This is the load-bearing body of a five-legged rover wheel that steps over rocks; twenty are needed a year. Rubber feet reach the ground 200 mm from the axle. Each grips a leg's tip, rounded to 15.5 mm about a point 161 mm out, and is held by an M3 screw along the leg with its head inside.

The hub drives through five lobes, 72° apart. Their inner ends are rounded to 8.45 mm about points 21.5 mm out, where they stand 3.6 mm high, and their sides widen outward on arcs of 178 mm radius. An M8 x 25 screw with a 15 mm washer clamps the centre; its thread starts 4 mm below the wheel's seat.

One leg may take the full 28 N m, at its foot or wedged 120 mm out. Between the feet, the wheel itself must grip a rock's edge. Low mass matters.

The legs must be light and survive a stall, so I use 15 mm glass-epoxy plate: about 340 MPa in bending at 70% of aluminium's weight. A wedged leg sees 28/0.12 = 233 N, and I estimate a peak of 160 MPa, to be proved by stalling a first wheel.

Each leg is a closed petal, 49 mm wide inside at its widest, so its two sides work as a pair. Their inner ends fit the hub's lobes with 0.05 mm of play. Arched webs join neighbouring petals.

Struts are 4.5 mm wide and outer rims 5.5 mm. Notches 1.4 mm deep along the rims catch a rock's edge and leave 4.1 mm. At the tip 6.5 mm stays solid under the foot's screw.

The centre screw is sunk 8.5 mm, which gives it 13 mm of thread instead of 4. The plate is routed, so the small windows have 1.6 mm corners.

The part in CadQuery (millimetres):

```python
"""Wheel star."""

import math
import cadquery as cq

CLEAR = {2.5: 2.9, 3: 3.4, 4: 4.5, 5: 5.5, 6: 6.6, 8: 9}


def polar(radius, angle, centre=(0, 0)):
    return (centre[0] + radius * math.cos(math.radians(angle)), centre[1] + radius * math.sin(math.radians(angle)))


def both_sides(points):
    return [(x, side * y) for x, y in points for side in (-1, 1)]


LEGS, STAR_T = 5, 15
PETAL_ROOT, PETAL_ROOT_R, PETAL_TIP, PETAL_TIP_R, PETAL_SIDE_R = 21.5, 8.5, 161, 10, 178
STRUT, RIM, WEB_R = 4.5, 5.5, 44
NOTCH_R, NOTCH_DEPTH, NOTCH_PITCH, SIDE_NOTCHES, WEB_NOTCHES = 4.5, 1.4, 11.5, 5, 8
WINDOW_R = 1.6  # the points of the small windows
FOOT_SCREW_SEAT = 170
WHEEL_SCREW_SINK = (15.5, 8.5)
FOOT_PLATE_SEAT = 179.3


def side_centre():
    """Centre of the arc that forms a petal's +y side."""
    a, b, span = PETAL_SIDE_R - PETAL_ROOT_R, PETAL_SIDE_R - PETAL_TIP_R, PETAL_TIP - PETAL_ROOT
    along = (a * a - b * b + span * span) / (2 * span)
    return (PETAL_ROOT + along, -math.sqrt(a * a - along * along))


def bearing_of(point, centre):
    return math.degrees(math.atan2(point[1] - centre[1], point[0] - centre[0]))


def petal():
    centre = side_centre()
    root, crown, tip = (polar(PETAL_SIDE_R, a, centre) for a in (bearing_of((PETAL_ROOT, 0), centre), 90, bearing_of((PETAL_TIP, 0), centre)))
    low_root, low_crown, low_tip = ((x, -y) for x, y in (root, crown, tip))
    return (
        cq.Sketch()
        .arc(low_root, low_crown, low_tip)
        .arc(low_tip, (PETAL_TIP + PETAL_TIP_R, 0), tip)
        .arc(tip, crown, root)
        .arc(root, (PETAL_ROOT - PETAL_ROOT_R, 0), low_root)
        .assemble()
    )


side, half = side_centre(), 180 / LEGS
skew = math.radians(half - bearing_of(side, (0, 0)))
reach = math.hypot(*side) * math.cos(skew) + math.sqrt((PETAL_SIDE_R + RIM + WEB_R) ** 2 - (math.hypot(*side) * math.sin(skew)) ** 2)
web = polar(reach, half)  # the web's arc touches two neighbouring petals
blend, tip = bearing_of(web, side), bearing_of((PETAL_TIP, 0), side)
flank = [polar(PETAL_SIDE_R + RIM, a, side) for a in (tip, (tip + blend) / 2, blend)]
spun = lambda p, k: polar(math.hypot(*p), bearing_of(p, (0, 0)) + 2 * half * k)
flipped = lambda p: (p[0], -p[1])
sunk, step = NOTCH_R - NOTCH_DEPTH, math.degrees(NOTCH_PITCH / PETAL_SIDE_R)
side_notches = both_sides([polar(PETAL_SIDE_R + RIM + sunk, blend - (k + 0.7) * step, side) for k in range(SIDE_NOTCHES)])
web_notches = [polar(WEB_R - sunk, 180 + half + (k + 0.5 - WEB_NOTCHES / 2) * math.degrees(NOTCH_PITCH / WEB_R), web) for k in range(WEB_NOTCHES)]

window = (
    cq.Sketch()
    .polygon([(0, 0), flank[2], spun(flipped(flank[2]), 1), (0, 0)])
    .push([side, spun(flipped(side), 1)])
    .circle(PETAL_SIDE_R + STRUT, mode="s")
    .reset()
    .push([web])
    .circle(WEB_R + RIM, mode="s")
    .reset()
    .vertices()
    .fillet(WINDOW_R)
    .reset()
)
opening = (
    petal()
    .reset()
    .rect(2 * FOOT_SCREW_SEAT, 2 * FOOT_SCREW_SEAT, mode="i")
    .reset()
    .vertices(">X")
    .fillet(3)
    .reset()
)

outline = cq.Workplane("XY").moveTo(*flipped(flank[2]))
for k in range(LEGS):
    outline = (
        outline.threePointArc(spun(flipped(flank[1]), k), spun(flipped(flank[0]), k))
        .threePointArc(spun((PETAL_TIP + PETAL_TIP_R + RIM, 0), k), spun(flank[0], k))
        .threePointArc(spun(flank[1], k), spun(flank[2], k))
        .threePointArc(spun(polar(reach - WEB_R, half), k), spun(flipped(flank[2]), k + 1))
    )
star = outline.close().extrude(STAR_T)

for notches in (side_notches, web_notches):
    points = [spun(p, k) for k in range(LEGS) for p in notches]
    star = star.cut(cq.Workplane("XY").pushPoints(points).circle(NOTCH_R).extrude(STAR_T))

petal_cut = cq.Workplane("XY").placeSketch(opening).extrude(STAR_T)
window_cut = cq.Workplane("XY").placeSketch(window).extrude(STAR_T)
foot_hole = (
    cq.Workplane("YZ", origin=(FOOT_SCREW_SEAT, 0, STAR_T / 2))
    .circle(CLEAR[3] / 2)
    .extrude(FOOT_PLATE_SEAT - FOOT_SCREW_SEAT)
)
for k in range(LEGS):
    for tool in (petal_cut, window_cut, foot_hole):
        star = star.cut(tool.rotate((0, 0, 0), (0, 0, 1), 2 * half * k))

star = (
    star.faces(">Z")
    .workplane(origin=(0, 0, STAR_T))
    .cboreHole(CLEAR[8], *WHEEL_SCREW_SINK)
)

result = star
```
